Under a 110 g toy quadcopter, this part closes the chassis, houses the battery and meets the floor when a 1 m/s landing (0.055 J) is too much for the wheels, whose arms want relief after 2 to 3 mm. The datum is the floor under the centre, x aft. The chassis is 48 mm square with its rim at z = 21 and bosses for 1.7 mm screws at (±20, ±20). The pack, 42 x 25 x 8.5 mm, lies at z = 10 with its centre at (1, 3.5); its plug is pushed up into a 10.2 x 5.2 mm socket, which comes down from the chassis to z = 18.3 at (9.3, -13.3). A switch knob, 3.6 x 2.2 mm, slides 2 mm along x at (-9.8, 20.6). A door 32.6 mm wide and 3.5 deep turns on two 1.5 mm pins at x = -31, z = 10, and ends at x = 24.8; a finger must open it. 60,000 a year.

Cover, bay, hinge, skids and latch are one ABS moulding, because each separate piece would cost a mould and a joint. Two slides form the hinge pins' seats; a blade through the roof forms the latch's barb.

The plate is 1 mm thick and the bay walls 1.4 mm. A fence and two stops leave the pack 0.4 to 0.6 mm of play a side and keep its leads apart. The side walls run down into four skids at z = 2.5, braced by ribs, so the floor's push goes straight up the walls.

The latch is a tongue 12 mm wide and about 1.1 mm thick. Its barb is square, so the door's weight cannot open it. Two ribs behind stop its tip after 1.9 mm; the root strain is then 1.5 × 1.1 × 1.9 / 16.2² = 1.2 %, which ABS stands. One side wall is notched so that a finger can reach the battery plug.

The part in CadQuery (millimetres):

```python
"""Belly cover."""

import math
import cadquery as cq

SEAM, PLAY, GAP = 0.1, 0.2, 0.3  # at a seat; where one moulding slides in another; round the battery's socket
WALL = 1
FRAME_FOOT = 21
HULL, HULL_R = 48, 4
COVER_SCREW, COVER_HOLE = 20, 2.2
COVER_SCREWS = [(x, y) for x in (-COVER_SCREW, COVER_SCREW) for y in (-COVER_SCREW, COVER_SCREW)]
SWITCH_AT = (-8.7, 16.3)
SWITCH_TRAVEL = 2
KNOB = (3.6, 2.2, 3.8)
KNOB_AT = (-1.1, 4.3)
KNOB_ROOM = (0.6, 0.45)
CELL_AT = (-20, 3.5, 10)
POWER_AT = (9.3, -13.3)
POWER_BODY = (10.2, 5.2, 10.7)
ROOF, BAY_FLOOR, SKID_Z = FRAME_FOOT - WALL, CELL_AT[2], 2.5
BAY_FRONT, BAY_BACK, BAY_HALF, BAY_WALL, BAY_DRAFT = -27, 22.5, 16.5, 1.4, 0.6
SKIDS, SKID_RAMP = ((-25, -20), (15, 21)), 3  # from and to
SKID_RIBS, SKID_RIB = (-22.7, 17.2), (4.4, 3)  # they brace the skids: where; how far they stand out at the roof and at the foot
FINGER_NOTCH = (2, 12, 17.5)  # beside the battery's plug: from, to, top
FENCE_Y, FENCE_T, FENCE_Z, FENCES, CELL_STOPS = -10, 1.1, 13, ((-16, 1), (17, 23)), (4, 12)  # between the cell and its leads; ahead of the cell
HINGE_X = -31
LUG_R = 2.5
LUG_Y = 10.8
DOOR_TO = 24.8
DOOR_RIM = (1.1, 3.5)  # thickness of plate, rim and ribs; their depth
LATCH_Z = BAY_FLOOR - DOOR_RIM[1] - SEAM  # top of the barb
LATCH_W = 12
LATCH_LEAN = 2.2
LATCH_FOOT = 3.8
LATCH_BARB = 0.8
LATCH_RAMP = 30
LATCH_ROOM, LATCH_STOP_GAP, LATCH_STOP_Y = 2.6, 1, 4.6  # from the latch's root to the wall behind it, and to that wall's two ribs; these off centre
AXLE_SEAT = 1.48


def tan(degrees):
    return math.tan(math.radians(degrees))


def rounded(corners):
    """A polygon with round corners; a corner's third number is its radius."""
    outline = cq.Sketch().polygon([c[:2] for c in [*corners, corners[0]]])
    for x, y, *own in corners:
        if own and own[0]:
            outline = outline.reset().vertices(cq.selectors.NearestToPointSelector((x, y, 0))).fillet(own[0])
    return outline.reset()


def block(x, y, length, width, start, end, taper=BAY_DRAFT):
    """A drafted box that has its length and width at the height start."""
    height = abs(end - start)
    inset = height * tan(taper)
    # The wedge grows along the plane's y, which points from start to end
    plane = cq.Plane(origin=(x, y, start), xDir=(1, 0, 0), normal=(0, -1 if end > start else 1, 0))
    return cq.Workplane(plane).wedge(
        length, height, width, inset, inset, length - inset, width - inset, centered=(True, False, True)
    )


def opening(x, y, length, width):
    """A window in the roof, with round corners."""
    return cq.Workplane("XY", origin=(x, y, ROOF)).rect(length, width).extrude(WALL).edges("|Z").fillet(0.3)


def sideways(outline, half):
    """An outline in x and z, drawn out to both sides."""
    return cq.Workplane("XZ", origin=(0, half, 0)).placeSketch(outline).extrude(2 * half)


def bay_fin(outline, y):
    """A wall that hangs from the belly cover, to an outline in x and z."""
    return sideways(outline, HULL).intersect(block(0, y, 2 * HULL, BAY_WALL, FRAME_FOOT, 0))


def bay_side(notch=False):
    """A side of the bay: the hinge's cheek, two skids, and on the plug's side a notch for the finger."""
    (a, b), (c, d), (start, end, top), nose, tail = *SKIDS, FINGER_NOTCH, HINGE_X - LUG_R, BAY_BACK + BAY_WALL
    gap = [(start - 1, BAY_FLOOR, 1), (start, top, 2), (end - 1, top, 2)] if notch else []
    skids = [(a, SKID_Z, 2), (b, SKID_Z, 2), (b + SKID_RAMP, BAY_FLOOR, 1), *gap, (c - SKID_RAMP, BAY_FLOOR, 0 if notch else 1), (c, SKID_Z, 2), (d, SKID_Z, 2)]
    return rounded([(nose - PLAY, FRAME_FOOT), (nose, BAY_FLOOR - LUG_R, 2), *skids, (tail - SEAM, BAY_FLOOR), (tail, FRAME_FOOT)])


def skid_rib(x, way):
    side, (top, foot) = BAY_HALF + BAY_WALL / 2, SKID_RIB
    points = [(way * y, z) for y, z in ((side, ROOF), (side + top, ROOF), (side + foot, SKID_Z + WALL), (side, SKID_Z))]
    rib = cq.Workplane("YZ", origin=(x - BAY_WALL, 0, 0)).polyline(points).close().extrude(2 * BAY_WALL)
    return rib.intersect(block(x, 0, BAY_WALL, 2 * HULL, ROOF, 0))


def latch_x(z):
    """The latch's inner face."""
    return DOOR_TO + PLAY + (z - LATCH_Z) * tan(LATCH_LEAN)


def latch_window():
    """The room over the barb, and its window in the roof."""
    return block(latch_x(LATCH_Z) - LATCH_BARB, 0, 2 * LATCH_BARB, LATCH_W + PLAY, LATCH_Z, FRAME_FOOT, -LATCH_LEAN)


def hinge_bore(d, x, z):
    return cq.Workplane("XZ", origin=(x, HULL, z)).circle(d / 2).extrude(2 * HULL)


knob, front, back = [at + off for at, off in zip(SWITCH_AT, KNOB_AT)], BAY_FRONT - BAY_WALL, latch_x(FRAME_FOOT) + WALL + 0.15
side, cheek, foot, tip = BAY_HALF + BAY_WALL / 2, LATCH_W / 2 + 1.9, latch_x(LATCH_Z), latch_x(LATCH_Z) - LATCH_BARB
stop, rear = back + LATCH_STOP_GAP, back + LATCH_ROOM + BAY_WALL
lug = rounded([(HINGE_X - LUG_R - PLAY, FRAME_FOOT), (HINGE_X - LUG_R, BAY_FLOOR - LUG_R, 2.3), (HINGE_X + LUG_R - SEAM, BAY_FLOOR - LUG_R, 2.3), (HINGE_X + LUG_R, BAY_FLOOR), (BAY_FRONT - 0.5, BAY_FLOOR), (BAY_FRONT - 0.5, FRAME_FOOT)])
ramp = [(tip, LATCH_Z - 0.4), (foot, LATCH_Z - 0.4 - LATCH_BARB / tan(LATCH_RAMP))]
latch = rounded([(latch_x(FRAME_FOOT), FRAME_FOOT), (foot, LATCH_Z), (tip, LATCH_Z), *ramp, (foot, LATCH_FOOT), (foot + WALL - SEAM / 2, LATCH_FOOT), (back, FRAME_FOOT)])

cover = (
    cq.Workplane("XY", origin=(0, 0, ROOF))
    .rect(HULL, HULL)
    .extrude(WALL)
    .edges("|Z")
    .fillet(HULL_R)
    .union(cq.Workplane("XY", origin=(front, 0, ROOF)).box(-front, 2 * side, WALL, centered=(False, True, False)))
    .union(cq.Workplane("XY", origin=(0, 0, ROOF)).box(rear, 2 * cheek + BAY_WALL, WALL, centered=(False, True, False)))
)

# Walls of the bay, lugs of the hinge, and ribs that place the cell
for outline, y in ((bay_side(), side), (bay_side(notch=True), -side), (lug, LUG_Y), (lug, -LUG_Y)):
    cover = cover.union(bay_fin(outline, y))
for x in SKID_RIBS:
    for way in (1, -1):
        cover = cover.union(skid_rib(x, way))
cover = cover.union(block(BAY_FRONT - BAY_WALL / 2, 0, BAY_WALL, 2 * side, ROOF, BAY_FLOOR))
for way in (1, -1):
    cover = cover.union(block(BAY_BACK + BAY_WALL / 2, way * (cheek + side) / 2, BAY_WALL, side - cheek, ROOF, BAY_FLOOR))
    cover = cover.union(block((BAY_BACK + rear) / 2, way * cheek, rear - BAY_BACK, BAY_WALL, ROOF, BAY_FLOOR))
for start, end in FENCES:
    cover = cover.union(block((start + end) / 2, FENCE_Y, end - start, FENCE_T, ROOF, FENCE_Z))
for y in CELL_STOPS:
    cover = cover.union(block((BAY_FRONT + CELL_AT[0]) / 2 - 0.4, y, CELL_AT[0] - BAY_FRONT, FENCE_T, ROOF, FENCE_Z))

# The latch: a square barb under the door's rim, which lets go only when its foot is pressed aft
cover = cover.union(sideways(latch, LATCH_W).intersect(block(foot, 0, 10, LATCH_W, FRAME_FOOT, 0)))

# Behind it: a wall that carries its root, and two ribs that stop it when it is pressed too far
cover = cover.union(block(rear - BAY_WALL / 2, 0, BAY_WALL, 2 * cheek + BAY_WALL, ROOF, BAY_FLOOR))
for way in (1, -1):
    cover = cover.union(block((stop + rear) / 2, way * LATCH_STOP_Y, rear - stop, BAY_WALL, ROOF, LATCH_FOOT))

cover = (
    cover.cut(latch_window())
    .cut(hinge_bore(AXLE_SEAT, HINGE_X, BAY_FLOOR))
    .cut(opening(*POWER_AT, *(size + 2 * GAP for size in POWER_BODY[:2])))
    .cut(opening(*knob, KNOB[0] + SWITCH_TRAVEL + 2 * KNOB_ROOM[0], KNOB[1] + 2 * KNOB_ROOM[1]))
    .cut(cq.Workplane("XY", origin=(0, 0, ROOF)).pushPoints(COVER_SCREWS).circle(COVER_HOLE / 2).extrude(WALL))
)

result = cover
```
